A long steel tray in a furnace is clamped near its middle and grows when hot, so at its outer supports it must be carried yet free to move. This part links the tray's back to an upright rib there. Datum is the corner where back and rib face meet. A stepped M5 screw sits in the rib 18 mm from the tray's back; its plain step is 8 mm in diameter and 4 mm long under the head. At 200 °C the tray moves 1.1 mm away from the rib along the screw and 0.5 mm across it. Each support bears about 55 N, toward or away from the tray. An air slot in the rib ends 30 mm to one side, and 49 mm is free above the tray. The yearly need is 320.

The step does the guiding, so the bracket is an angle whose upright leg rides on it. In 1.5 mm sheet the leg leaves 2.5 mm of the 4 mm step free, more than twice the 1.1 mm of growth. The hole is a slot 8.4 mm high and 11.4 mm long, which allows 1.7 mm either way across the screw but only 0.2 mm up or down.

The foot, 24 mm long and 30 mm wide, is spot welded to the tray. With the weld about 12 mm from the leg, 55 N bends it by 660 N mm, and 660 / 11.25 = 59 MPa. The leg is 30 mm high and leaves 7.8 mm of metal beyond the slot.

304 suits the hot, unpainted place. The part is laser cut, folded once and tumbled, so that the slot's edge slides without catching.

The part in FreeCAD (millimetres):

```python
"""Sliding bracket."""

import math

import FreeCAD as App
import Part
from FreeCAD import Vector

SKIN = 1.5
BRACKET_W = 30
BRACKET_FOOT = 24
BRACKET_H = 30
BRACKET_SCREW = 18
BRACKET_STEP = (8, 4)
SLIDE_PLAY = 0.4
SLIDE_ROOM = 6


def bent(height, foot, t, y):
    """The section of a folded sheet, upright along z and with its foot along x."""
    bend = 2 * t
    outer = bend - 2 * t * math.sqrt(0.5)
    inner = bend - t * math.sqrt(0.5)
    edges = [
        Part.LineSegment(Vector(0, y, height), Vector(0, y, bend)),
        Part.Arc(Vector(0, y, bend), Vector(outer, y, outer), Vector(bend, y, 0)),
        Part.LineSegment(Vector(bend, y, 0), Vector(foot, y, 0)),
        Part.LineSegment(Vector(foot, y, 0), Vector(foot, y, t)),
        Part.LineSegment(Vector(foot, y, t), Vector(bend, y, t)),
        Part.Arc(Vector(bend, y, t), Vector(inner, y, inner), Vector(t, y, bend)),
        Part.LineSegment(Vector(t, y, bend), Vector(t, y, height)),
        Part.LineSegment(Vector(t, y, height), Vector(0, y, height)),
    ]
    return Part.Face(Part.Wire([e.toShape() for e in edges]))


slot = BRACKET_STEP[0] + SLIDE_PLAY
travel = SLIDE_ROOM / 2
turn = 0

bracket = bent(BRACKET_H, BRACKET_FOOT, SKIN, -BRACKET_W / 2).extrude(Vector(0, BRACKET_W, 0))

r = slot / 2
y = travel / 2
low = BRACKET_SCREW - r
high = BRACKET_SCREW + r
outline = Part.Wire([
    Part.LineSegment(Vector(0, -y, low), Vector(0, y, low)).toShape(),
    Part.Arc(Vector(0, y, low), Vector(0, y + r, BRACKET_SCREW), Vector(0, y, high)).toShape(),
    Part.LineSegment(Vector(0, y, high), Vector(0, -y, high)).toShape(),
    Part.Arc(Vector(0, -y, high), Vector(0, -y - r, BRACKET_SCREW), Vector(0, -y, low)).toShape(),
])
opening = Part.Face(outline).extrude(Vector(SKIN, 0, 0))
opening.rotate(Vector(0, 0, BRACKET_SCREW), Vector(1, 0, 0), turn)

result = bracket.cut(opening)
Part.show(result)
```
